If the controller fails, this part must end the swivel of a robot's turret by striking a lug on the fixed base, from either side. It takes about 190 J once and may then be replaced, but neither iron casting should see more than 20 kN.

The turret offers a flat upright seat, 133 mm from the swivel axis, with two M10 threads 44 mm apart on a level line. From the middle of that line, the room in front of the seat's plane is clear for 46 mm to each side, 15 mm up and 53 mm down. Its sides meet the seat in 10 mm radii, so the seat itself is flat for 36 mm to each side. The lug stands opposite at mid-range. It is 16 mm wide, begins 5 mm out from the seat's plane, and its top is 39 mm below the line; the base's top is 54 mm below. Contact should come 1 to 5° past ±170°. We build 1,500 robots a year.

A rigid stop would pass the whole blow to the castings, so this one is meant to bend. Mild steel S235 stretches far before it breaks, and a flat profile can be laser cut from 12 mm plate.

The upper part, 70 by 27 mm, takes the two M10 screws. From it hangs a tongue 20 mm wide and 37.5 mm long. It overlaps the lug by 12.5 mm in height and clears the base by 2.5 mm. With the 16 mm lug, its width puts contact about 2.5° past the range.

The blow lands about 31 mm below the tongue's root, but as soon as the tongue leans, it bears on the lug's top edge, 25 mm below the root. The root's radii stiffen its first 5 mm, so it folds where they end, 20 mm above that edge. The plastic modulus is 12 × 20² / 4 = 1,200 mm³, so at 235 MPa the tongue starts to fold at about 14 kN. Hardening to about 390 MPa should carry it to about 23 kN. The mean of 19 kN over 10 mm is the 190 J. As drawn, the tongue therefore passes the castings' 20 kN, and S235 at its upper limit of 510 MPa could reach about 31 kN.

The tongue must be narrowed to 16 mm. Its plastic modulus is then 12 × 16² / 4 = 768 mm³, so it folds at about 9 kN and hardens to about 15 kN. The mean of 12 kN takes the 190 J over about 16 mm, with the tongue still on the lug, and contact comes about 3.5° past the range. This is to be tested. The test must measure the force too, for at 510 MPa it could still reach about 20 kN. At 20 kN each screw carries about 20 kN in shear. The root corners have 5 mm radii so that the tongue folds rather than tears.

The model, in CadQuery:

```python
"""J1 stopper, for the turret's swivel.

The origin is the middle of the screws' line in the seat's plane; y is up, and z points out from the seat.
STOPPER_AT, BASE_TOP and TONGUE_ROOT are in the robot's own frame, with z up from the floor.
"""

import cadquery as cq

CLEAR = {3: 3.4, 4: 4.5, 5: 5.5, 6: 6.6, 8: 9, 10: 11, 12: 13.5}
DRUM_R = 135
BASE_TOP = 132
STOPPER_AT = cq.Vector(DRUM_R - 2, 0, 186)
STOPPER_THICK = 12
TONGUE, TONGUE_ROOT = 20, 172  # the stopper's tongue bends by 10 mm at a mean of 19 kN, which takes the 190 J of a runaway; it is then renewed

STOPPER_SCREWS = [(y, 0) for y in (-22, 22)]

root = TONGUE_ROOT - STOPPER_AT.z
tip = BASE_TOP + 2.5 - STOPPER_AT.z
half = [(TONGUE / 2, tip), (TONGUE / 2, root), (35, root), (35, 13)]

result = (
    cq.Workplane("XY")
    .polyline(half + [(-x, y) for x, y in half[::-1]])
    .close()
    .extrude(STOPPER_THICK)
    # the tongue's root
    .edges("|Z")
    .edges(cq.selectors.BoxSelector((-TONGUE / 2 - 1, root - 1, -1), (TONGUE / 2 + 1, root + 1, STOPPER_THICK + 1)))
    .fillet(5)
    # the tongue's tip
    .edges("|Z and <Y")
    .fillet(1.5)
    # the plate's corners
    .edges("|Z and (<X or >X)")
    .fillet(4)
    # the screws' holes
    .faces(">Z")
    .workplane(origin=(0, 0, STOPPER_THICK))
    .pushPoints(STOPPER_SCREWS)
    .hole(CLEAR[10])
)
```
